The snow blower's auger is driven through a worm gear in the middle of the bucket, among wet snow. Please design its housing, for 300 machines a year.

Datum is the auger shaft's axis. The bronze wheel on that 25 mm shaft has a 46 mm radius and a 36 mm face. The worm's shaft crosses 62 mm above it, running fore and aft, in two 25 x 52 x 15 mm bearings whose inner faces are 84 mm apart. Lip seals are 25 x 40 x 7. Plain bushes for the auger shaft are 28 mm outside.

Auger tubes turn 46.8 mm to each side of the middle. A stay holds the housing against turning, with two M10 bolts 125 mm above the auger and 42 mm before and behind it. It pulls with 1,130 N, 354 mm above the auger. The torque peaks at 400 N m. The housing holds oil.

Two covers close it and carry the oil's plugs and breather. The side cover has a spigot 7 mm long and four M6 bolts on a 114 mm circle, at 5, 175, 235 and 305 degrees, counted from the rear upward. The end cover, before the worm, has a spigot 9 mm long that holds the front bearing through about 1 mm of shims, and two M6 bolts 36 mm above and below the worm's axis.

Two crossing bores, an oil room and an ear in one tight piece point to a casting. At 300 a year a sand pattern pays and a die does not. A356 keeps it light.

The mould parts in the plane of the worm's axis, with 1 to 3 degrees of draft, and one core forms both rooms. One side is open with a 100 mm bore, so the wheel enters whole. The other side is closed and carries a bush and a seal in a boss that ends at 46 mm, just clear of the auger tube.

Both worm bearings share one 51.98 mm bore, cut from the front in a single pass, so they are in line. The walls round wheel and bearings are about 7 mm.

The 40 mm bore for the seal behind the rear bearing has a 45 degree chamfer at its mouth, as a sharp edge can cut the seal's rubber and let oil out. The end face there stays as cast, and its draft sets it back 0.5 mm at the bore's left and right. The other mouths' 0.8 mm would shrink to 0.3 mm there, so this chamfer is cut 0.5 mm deeper: it is 0.8 mm wide at the sides and 1.3 mm at the parting line.

The ear is 12 mm thick. The stay's pull acts 229 mm above its bolts, so they see 1,130 x 229 / 84 = 3,080 N each, up and down.

The model, in FreeCAD:

```python
"""Gearcase."""

import math
import FreeCAD as App
import Part
from FreeCAD import Vector

SIDES = (-1, 1)  # front and rear, or below and above
LEAD_IN = 0.8
CLEAR = {3: 3.4, 4: 4.5, 5: 5.5, 6: 6.6, 8: 9, 10: 11, 12: 13, 16: 16.5}
AUGER, IMPELLER_Z = (12, 248), 310
CASE_HALF = 46
WORM_CENTRES = IMPELLER_Z - AUGER[1]
WORM_HALF = 42
WORM_BEARING, SEAL = (25, 52, 15), (25, 40, 7)  # 7205 B; lip seal
WORM_SEAT, SIDE_SPIGOT_L, END_SPIGOT_L = WORM_BEARING[1] - 0.02, 7, 9
WORM_SHIMS, WORM_FLOAT = 0.95, 0.05  # 0.6 to 1.5 of shims under the end cover's spigot set the bearings' play to 0.03 to 0.08
CASE_R, CASE_ROOM, CASE_FLOOR, CASE_BACK, CASE_FACE, CASE_SPIGOT, CASE_BOSS, CASE_PAD, CASE_BUSH = 55, 48, 23, 28, 34, 100, 52, 44, 28
BARREL_R, BARREL_FRONT, BARREL_REAR, END_LUG, END_LUG_TO = 33, WORM_HALF + WORM_BEARING[2] + WORM_FLOAT + WORM_SHIMS + END_SPIGOT_L, WORM_HALF + WORM_BEARING[2] + SEAL[2] + 3, 36, -36
COVER_PCD = 114
COVER_ANGLES = (5, 175, 235, 305)
EAR_UP = 125
EAR_HALF = 6
EAR_STEP = 109
EAR_BOLTS = 84
STAY_EDGE = 15


def polar(radius, angle, centre=(0, 0)):
    return centre[0] + radius * math.cos(math.radians(angle)), centre[1] + radius * math.sin(math.radians(angle))


def rod(start, end, diameter, edge=0):
    """A cylinder by its ends, the far one rounded with edge."""
    start, end = Vector(*start), Vector(*end)
    way = end - start
    cylinder = Part.makeCylinder(diameter / 2, way.Length, start, way)
    if edge:
        cylinder = cylinder.makeFillet(edge, [e for e in cylinder.Edges if (e.CenterOfMass - end).Length < 1e-4])
    return cylinder


COVER_BOLTS = [polar(COVER_PCD / 2, a) for a in COVER_ANGLES]
EAR_HOLES, EAR_END, EAR_TOP = [(s * EAR_BOLTS / 2, EAR_UP) for s in SIDES], EAR_BOLTS / 2 + STAY_EDGE - 1, EAR_UP + STAY_EDGE - 1
CASE_MOUTHS = [((0, 0, CASE_FACE), (0, 0, 1), CASE_SPIGOT), ((0, 0, -CASE_HALF), (0, 0, -1), SEAL[1]), ((-BARREL_FRONT, WORM_CENTRES, 0), (-1, 0, 0), WORM_SEAT)]


def drum_outline(z):
    """The drum with its bolt bosses at height z, drafted by 1.5 degrees from z = 0."""
    inset = abs(z) * math.tan(math.radians(1.5))
    drum_r, boss_r, fillet_r = CASE_R - inset, 9 - inset, 5 + inset
    pitch, reach = COVER_PCD / 2, CASE_R + 5
    swing = math.degrees(math.acos((pitch**2 + reach**2 - (9 + 5)**2) / (2 * pitch * reach)))
    edges = []
    for a, following in zip(COVER_ANGLES, COVER_ANGLES[1:] + (COVER_ANGLES[0] + 360,)):
        boss = Vector(*polar(pitch, a), z)
        fillets = []
        for s in SIDES:
            centre = Vector(*polar(reach, a + s * swing), z)
            u, v = (Vector(0, 0, z) - centre).normalize(), (boss - centre).normalize()
            fillets.append((centre + u * fillet_r, centre + (u + v).normalize() * fillet_r, centre + v * fillet_r))
        (p1, m1, q1), (p2, m2, q2) = fillets
        edges += [
            Part.Arc(p1, m1, q1).toShape(),
            Part.Arc(q1, Vector(*polar(pitch + boss_r, a), z), q2).toShape(),
            Part.Arc(q2, m2, p2).toShape(),
            Part.Arc(p2, Vector(*polar(drum_r, (a + following) / 2), z), Vector(*polar(drum_r, following - swing), z)).toShape(),
        ]
    return Part.Wire(edges)


def ear_outline(z):
    """The ear at height z, drafted by 2 degrees from z = 0."""
    inset = abs(z) * math.tan(math.radians(2))
    x, low, top, radius = EAR_END - inset, WORM_CENTRES + 20 + inset, EAR_TOP - inset, 13 - inset
    cx, cy = EAR_END - 13, EAR_TOP - 13
    a, b, c = Vector(-x, low, z), Vector(x, low, z), Vector(x, cy, z)
    d, e, f = Vector(cx, top, z), Vector(-cx, top, z), Vector(-x, cy, z)
    return Part.Wire([
        Part.LineSegment(a, b).toShape(),
        Part.LineSegment(b, c).toShape(),
        Part.Arc(c, Vector(*polar(radius, 45, (cx, cy)), z), d).toShape(),
        Part.LineSegment(d, e).toShape(),
        Part.Arc(e, Vector(*polar(radius, 135, (-cx, cy)), z), f).toShape(),
        Part.LineSegment(f, a).toShape(),
    ])


def gearcase_casting():
    """The outside, parted at z = 0. The auger runs along z, the worm along x above it."""
    drum_back = Part.makeLoft([drum_outline(-CASE_BACK), drum_outline(0)], True, True)
    drum_front = Part.makeLoft([drum_outline(0), drum_outline(CASE_FACE)], True, True)
    boss = Part.makeCone(CASE_BOSS / 2, CASE_BOSS / 2 + 1, CASE_HALF - CASE_BACK + 1, Vector(0, 0, -CASE_HALF))

    front = -BARREL_FRONT
    barrel = rod((front - 2, WORM_CENTRES, 0), (BARREL_REAR + 1, WORM_CENTRES, 0), 2 * BARREL_R)
    barrel = barrel.multiFuse([rod((front - 2, WORM_CENTRES + s * END_LUG, 0), (END_LUG_TO, WORM_CENTRES + s * END_LUG, 0), 18, 8) for s in SIDES])
    ends = [(front, BARREL_R + 1), (BARREL_REAR - 0.8, BARREL_R + 1), (BARREL_REAR, 0), (BARREL_REAR - 0.8, -BARREL_R - 1), (front, -BARREL_R - 1)]
    profile = Part.makePolygon([Vector(x, -2 * EAR_UP, z) for x, z in ends + ends[:1]])
    barrel = barrel.common(Part.Face(profile).extrude(Vector(0, 4 * EAR_UP, 0)))

    ear_front = Part.makeLoft([ear_outline(0), ear_outline(EAR_HALF + 2)], True, True)
    ear_back = Part.makeLoft([ear_outline(-EAR_HALF), ear_outline(0)], True, True)

    casting = drum_back.fuse(drum_front).removeSplitter()
    for piece in (boss, barrel, ear_front, ear_back):
        casting = casting.fuse(piece)
    return casting.removeSplitter()


case = gearcase_casting()

# the wheel's room
cuts = [rod((0, 0, CASE_FACE + 2), (0, 0, -CASE_FLOOR + 2), 2 * CASE_ROOM, 1)]

for start, end, diameter in (((0, 0, CASE_FACE - SIDE_SPIGOT_L - 0.5), (0, 0, CASE_FACE), CASE_SPIGOT), ((0, 0, -CASE_FLOOR), (0, 0, 0), CASE_PAD), ((0, 0, -CASE_HALF), (0, 0, 0), CASE_BUSH),
                             ((0, 0, -CASE_HALF), (0, 0, SEAL[2] - CASE_HALF), SEAL[1]),
                             ((-BARREL_FRONT, WORM_CENTRES, 0), (WORM_HALF + WORM_BEARING[2], WORM_CENTRES, 0), WORM_SEAT),
                             ((0, WORM_CENTRES, 0), (BARREL_REAR, WORM_CENTRES, 0), SEAL[1])):
    cuts.append(rod(start, end, diameter))

cuts.append(Part.makeBox(2 * EAR_END, EAR_TOP - EAR_STEP, CASE_FACE - EAR_HALF, Vector(-EAR_END, EAR_STEP, EAR_HALF)))
for x, y in EAR_HOLES:
    cuts.append(rod((x, y, EAR_HALF), (x, y, -EAR_HALF), CLEAR[10]))

for diameter, depth in ((6, 13), (5, 16)):
    for x, y in COVER_BOLTS:
        cuts.append(rod((x, y, CASE_FACE), (x, y, CASE_FACE - depth), diameter))
    for s in SIDES:
        y = WORM_CENTRES + s * END_LUG
        cuts.append(rod((-BARREL_FRONT, y, 0), (-BARREL_FRONT + depth, y, 0), diameter))

for mouth, out, diameter in CASE_MOUTHS:
    radius = diameter / 2 + LEAD_IN
    cuts.append(Part.makeCone(radius, radius - 2, 2, Vector(*mouth), Vector(*out) * -1))
radius = SEAL[1] / 2 + LEAD_IN + 0.5
cuts.append(Part.makeCone(radius, radius - 2, 2, Vector(BARREL_REAR, WORM_CENTRES, 0), Vector(-1, 0, 0)))  # the rear seal's mouth; 0.5 makes up for the draft of its end face

for tool in cuts:
    case = case.cut(tool)

result = case.removeSplitter()
Part.show(result)
```
